A guitar pedal's treadle comes to rest on two of these, one on each side of the toe. They have a second duty. When the player pushes harder, they must give way so that a footswitch between them, with 3.4 mm of travel, can click. Aim for 3.5 mm of give at 35 N each, and a full return.

Each sits under a round zinc boss, 10 mm across, whose lower face is 10.5 mm above the painted deck at rest. The boss has a blind hole, 6 mm at the mouth, about 12 mm deep and slightly narrower at the top. The hole is as cast. The switch's own stop limits the squeeze to 3.7 mm. Yearly need: 20,000.

Giving 3.5 mm in a height of 10.5 mm is a squeeze of a third, at only 35 N. A solid rubber plug as wide as the boss would have 79 mm² to squeeze. This is a hollow spool with only 25 to 36 mm² where it gives, in soft natural rubber, 40 Shore A. A 4.8 mm bore runs 9.5 mm up from the sole. Outside, 11 mm flanges alternate with an 8.2 mm waist and a 7.4 mm tip, so the wall is only 1.3 to 1.8 mm where it has to give. I take the stiffness as an estimate until samples are pressed.

The stem is solid, 7 mm long and 6.5 mm at its root. That is 0.5 mm over the hole's mouth, so it holds without glue, and its tip narrows to 5.7 mm to start by hand.

It is compression moulded in halves that part along the axis, because of the waist, with a pin for the bore.

The model, in OpenSCAD:

```openscad
// Toe bumper. A soft spool, hollow from its sole, which gives far enough for the footswitch to click; its solid stem points up.

$fn = 96;

STEM_D = 6;
STEM_L = 7;
STEM_GRIP = 0.5;  // of a rubber stem at the mouth of its socket
BUMPER_D = 11;
TOE_BUMPER_H = 10.5;
TOE_BUMPER_BORE = 4.8;

flange = BUMPER_D / 2;
waist = 4.1;
tip = 3.7;
bore = TOE_BUMPER_BORE / 2;
stem = (STEM_D + STEM_GRIP) / 2;

module bumper() {
    rotate_extrude()
        polygon([
            [stem - 0.4, STEM_L], [0, STEM_L], [0, -1], [bore - 0.1, -1],
            [bore, -TOE_BUMPER_H], [tip, -TOE_BUMPER_H], [tip, -8.4],
            [flange, -8.2], [flange, -5.5], [waist, -5.3], [waist, -3.2],
            [flange, -3], [flange, 0], [stem, 0],
        ]);
}

bumper();
```
